- Lid over the line couplings in a robot's forearm, opened whenever the arm is parted there.
- Datum: the flat seat round the opening, and the centre of its large arc.
- The recess is egg-shaped, 64 mm wide and 82.7 mm long: a half circle of 32 mm radius, flanks of 64 mm radius, and a tip of 18.7 mm radius.
- The opening has the same outline, 3 mm further in, through a ledge 3 mm thick with a 0.5 mm lead-in.
- The forearm's skin, supplied as a surface, arches over the seat: roughly 10 mm high along the middle, about 2.5 mm at the sides. The lid has to lie flush with it.
- Couplings lie 5 mm below the seat.
- IP54; no loose screws wanted at the customer's site, where a suction cup is at hand.
- Yearly need: 150.

Without screws, the lid has to hold by its seal. A spigot follows the egg shape through the opening and carries a 2 mm O-ring cord in a groove 2.6 mm wide. The groove's floor lies 1.6 mm inside the opening, which squeezes the cord by 20%. A 1 mm bead below keeps the cord on when the lid is pulled out, and the spigot ends 3.6 mm down, above the couplings.

Filled solid, the arch would be 10 mm thick. It is hollowed parallel to the skin, which leaves a shell of 3.6 mm. A solid border about 6 mm wide remains over the seat and carries the spigot.

The lid is 0.4 mm smaller than the recess all round, to leave room for paint and print tolerance. Its arched face and 150 pieces suit printing in PA12 powder; the groove is masked when the lid is painted.

CAD program (FreeCAD, mm):

```python
"""Hatch, built in the forearm's axes: y is the wrist's axis, and z runs along the forearm toward the elbow.
The centre of the seat's large arc lies at (0, 4.5, 155). The seat faces -y, turned by 50 degrees toward -z; the egg's tip points to the wrist."""

import math
import FreeCAD as App
import Part
from FreeCAD import Vector

FORE_L = 410
ROLL_SEAM, WRIST_SEAM = 178, 76  # where each module's flange seats
SEAM = 0.8  # gap between two links
WALL = 3.6
TUBE_R = 42.5
NECK_R = 40.5
FORE_ROWS = [(18, 0, 41, 60, 104, 141, 2, 2.8), (70, 0, 35, 30, 92, 126, 2.4, 2.6), (127, 0, 42, -TUBE_R, 40, 83, 2.4, 2.1),
             (180, 0, TUBE_R, -TUBE_R, 0, TUBE_R, 2, 2)]
FORE_FACET = [(0, 88), (48, 88), (119, 36), (178, -42), (230, -90)]
FORE_FACET_CROWN, DRAFT = 70, 0.028  # radius across a facet; slope of flat sides away from the parting
RIDGE, THROAT, EASE = 13, 18, 24  # how far the rounding reaches at a facet's ridge, at a barrel's root, and along a link
LEDGE_W = 3
COVER_GAP = 0.4
COVER_CORD = 2
SPIGOT_WALL = 3
SPIGOT_BEAD = 1
GLAND, GLAND_W = 0.8, 1.3  # in cords: a still O-ring's height and its groove's width
FORE_END = FORE_L - ROLL_SEAM
HATCH_SLANT = 50
HATCH_R = 32
SEAT = App.Placement(Vector(0, 4.5, 155), App.Rotation(Vector(1, 0, 0), HATCH_SLANT)
                     * App.Rotation(Vector(0, 0, -1), Vector(1, 0, 0), Vector(0, -1, 0), "ZXY"))


def circle(diameter, count):
    return [(diameter / 2 * math.cos(a), diameter / 2 * math.sin(a)) for a in (math.radians(360 * k / count) for k in range(count))]


def blend(a, b, reach):
    """Two bodies as one, with a fillet between them."""
    near = max(reach - abs(a - b), 0)
    return min(a, b) - (near**3 / (6 * reach**2) if near else 0)


def trim(a, b, reach):
    """What two bodies share, with a rounded ridge."""
    return -blend(-a, -b, reach)


def along(rows, z):
    """The row at z: straight from one row to the next, eased at each."""
    values, slopes = rows[0][1:], [0] * len(rows[0][1:])
    for row, after in zip(rows, [*rows[1:], None]):
        if z < row[0] - EASE:
            break
        past = trim(z - row[0], 0, EASE)
        turned = [(b - a) / (after[0] - row[0]) for a, b in zip(row[1:], after[1:])] if after else [0] * len(slopes)
        values, slopes = [v + (new - old) * past for v, new, old in zip(values, turned, slopes)], turned
    return values


def draft(off):
    return DRAFT * (math.hypot(off, 2) - 2)


def limb(rows, x, y, z):
    """A body through its rows; behind the hub's axis it ends as a round puck."""
    middle, half, front, widest, back, full_front, full_back = along(rows, max(z, 0))
    deep, n = (widest - front, full_front) if y < widest else (back - widest, full_back)
    u = math.hypot(x - middle, min(z, 0)) / half + 1e-6
    v = (abs(y - widest) + draft(x) * min(n - 2, 1)) / deep
    size = (u**n + v**n) ** (1 / n)
    return (size - 1) / math.hypot((u / size) ** (n - 1) / half, (v / size) ** (n - 1) / deep)


def facet(line, y, z):
    """All that lies in front of a side view's line."""
    here, ahead = along(line, z)[0], along(line, z + 1)[0]
    return (y - here) / math.hypot(1, ahead - here)


def with_barrel(body, rows, x, y, z, radius, seam):
    """The body with a barrel that runs from the puck's widest line out to the seam."""
    out, t = math.hypot(x, z), min((y - rows[0][4]) / (seam - rows[0][4]), 1)
    across, beyond = out - rows[0][2] - (radius - rows[0][2]) * max(t, 0) + 8, -t * abs(seam - rows[0][4])
    barrel = math.hypot(max(across, 0), max(beyond, 0)) + min(max(across, beyond), 0) - 8
    return blend(body, barrel, (2 + THROAT * max(z / (out + 1e-6), 0) ** 2) * (1 - max(t, 0) ** 3) * min(out / radius, 1))


def forearm_shape(x, y, z):
    body = trim(limb(FORE_ROWS, x, y, z), x * x / (2 * FORE_FACET_CROWN) - facet(FORE_FACET, y, z), RIDGE)
    return with_barrel(body, FORE_ROWS, x, y, z, NECK_R, WRIST_SEAM + SEAM)


def stations(seam, throat, end, fan=32, step=6):
    """Section planes as (y, z, angle): they fan round the throat from the hub's seam, then run along the link."""
    count = round((end - throat) / step)
    past = [trim(k - fan, 0, 6) for k in range(fan + count + 1)]
    return [(seam, throat + (end - throat) * on / count, -90 + 90 * (k - on) / fan) for k, on in enumerate(past)]


def reach_out(shape, start, way, wall, far=40.0):
    """How far it is from a point inside to the skin, less the wall."""
    low, high = 0, 400
    outside = lambda t: shape(*(p + t * w for p, w in zip(start, way))) + wall
    for _ in range(40):
        if abs(off := outside(far)) < 1e-4:
            break
        low, high = (far, high) if off < 0 else (low, far)
        slope = (outside(far + 0.01) - off) / 0.01
        far = far - off / slope if slope > 0.05 and low < far - off / slope < high else min((low + high) / 2, low + 20)
    return far


def spline(points, first, last):
    """A cubic edge through points at parameters 0, 1, 2 and so on, with the given derivatives at its ends."""
    n = len(points) - 1
    poles = [points[0], points[0] + first / 3, *points[1:-1], points[-1] - last / 3, points[-1]]
    for _ in range(40):  # settles the inner poles until the curve meets every point
        for k in range(1, n):
            before, after = 1 / 4 if k == 1 else 1 / 6, 1 / 4 if k == n - 1 else 1 / 6
            poles[k + 1] = (points[k] - poles[k] * before - poles[k + 2] * after) / (1 - before - after)
    curve = Part.BSplineCurve()
    curve.buildFromPolesMultsKnots(poles, [4] + [1] * (n - 1) + [4], [float(k) for k in range(n + 1)], False, 3)
    return curve.toShape()


def skin_section(shape, y, z, angle, wall, count=48):
    way = (0, math.cos(math.radians(angle)), math.sin(math.radians(angle)))
    middle = min(((x, y + s * way[1], z + s * way[2]) for s in range(-90 if abs(way[2]) < 0.05 else 10, 150, 10) for x in (0, -30)),
                 key=lambda p: shape(*p))
    halves, points, far = {}, [], 40.0
    for axis in ((1, 0, 0), way) * 3:
        a, b = (reach_out(shape, middle, [side * w for w in axis], wall) for side in (1, -1))
        middle, halves[axis] = [m + (a - b) / 2 * w for m, w in zip(middle, axis)], (a + b) / 2
    for v, u in circle(2, count):
        ray = Vector(halves[1, 0, 0] * u, *(halves[way] * v * w for w in way[1:])).normalize()
        far = reach_out(shape, middle, tuple(ray), wall, far)
        points.append(Vector(*middle) + ray * far)
    run = lambda i: (points[(i + 1) % count] - points[i - 1]) * (2 / 3) - (points[(i + 2) % count] - points[i - 2]) / 12
    part = count // 4
    return Part.Wire([spline((points + points[:1])[i:i + part + 1], run(i), run((i + part) % count)) for i in range(0, count, part)])


def skin(wall=0):
    """The forearm's outer body; with a wall, the room inside it."""
    planes = stations(WRIST_SEAM + SEAM, NECK_R + 7, FORE_END - SEAM)
    return Part.makeLoft([skin_section(forearm_shape, *plane, wall) for plane in planes], True, False, False, 8)


def egg(radius, grow=0):
    """The hatch's outline, anticlockwise, as arcs (centre, radius, from angle, to angle)."""
    return [((0, 0), radius + grow, 90, 270), ((0, radius), 2 * radius + grow, 270, 315), ((radius, 0), (2 - math.sqrt(2)) * radius + grow, -45, 45),
            ((0, -radius), 2 * radius + grow, 45, 90)]


def cover_prism(grow, low, high=20):
    outline = Part.Wire([Part.makeCircle(r, Vector(*centre, low), Vector(0, 0, 1), first, last)
                         for centre, r, first, last in egg(HATCH_R, grow)])
    return Part.Face(outline).extrude(Vector(0, 0, high - low)).transformed(SEAT.toMatrix())


def cover_spigot():
    """It hangs through the opening, with the O-ring's groove between the cover and a bead."""
    groove = GLAND_W * COVER_CORD
    spigot = cover_prism(-LEDGE_W - GLAND * COVER_CORD, -groove, 0)
    spigot = spigot.fuse(cover_prism(-LEDGE_W - 0.3, -groove - SPIGOT_BEAD, -groove))
    return spigot.cut(cover_prism(-LEDGE_W - SPIGOT_WALL, -10))


hatch = skin().common(cover_prism(-COVER_GAP, 0))
hatch = hatch.cut(skin(WALL).common(cover_prism(-LEDGE_W - SPIGOT_WALL - 0.5, -1)))
result = hatch.fuse(cover_spigot())
Part.show(result)
```
